A swinging arm carries the roller that wipes down the end of the tape. The arm consists of two steel cheeks on a common hub, and an extension spring pulls it back after each carton. This part gives the spring its hold on the arm.

Requirements:
- Spans the cheeks, whose inner faces are 62 mm apart; each is 2 mm thick with a 5.2 mm hole.
- Becomes one with the cheeks and helps to keep them parallel; other parts pass close outside them.
- The hook, of 1.5 mm wire, pulls at mid-span with up to 55 N and turns on the rod as the arm swings 74°.
- The hub, 18 mm in diameter, has its axis 22 mm away.
- The arm is zinc plated when complete.
- Ten a year.

Because the rod becomes part of a steel arm, it is mild steel S235, which welds easily and takes zinc with the cheeks. It is turned from bar, 8 mm in diameter and 62 mm long between shoulders, so the shoulders set the distance between the cheeks during welding.

Each end has a 5 mm spigot, 2 mm long. It fills the cheek's hole and ends level with the outer face, where the weld is made, and nothing but the weld lies outside.

A central groove, 2 mm wide and 5.5 mm in diameter, keeps the hook in line. Taken as simply supported, the rod sees 55 × 62 / 4 = 853 N mm there; over 16.3 mm³ that is 52 MPa. The 8 mm body leaves 9 mm free to the hub for the hook.

The model, in build123d:

```python
"""Spring rod."""

from build123d import *

SHEET = 2
GROOVE_W = 2
ARM_IN = 31
ROD_PIN_D, ROD_PIN_END, ROD_PIN_NECK = 8, 5, 5.5  # the exit arm's spring rod


def ring(outside, bore, length):
    with BuildPart() as part:
        with BuildSketch():
            Circle(outside / 2)
            Circle(bore / 2, mode=Mode.SUBTRACT)
        extrude(amount=length)
    return part.part


with BuildPart() as rod:
    Cylinder(ROD_PIN_D / 2, 2 * ARM_IN)
    Cylinder(ROD_PIN_END / 2, 2 * (ARM_IN + SHEET))
    with Locations((0, 0, -GROOVE_W / 2)):
        add(ring(ROD_PIN_D, ROD_PIN_NECK, GROOVE_W), mode=Mode.SUBTRACT)

result = rod.part
```
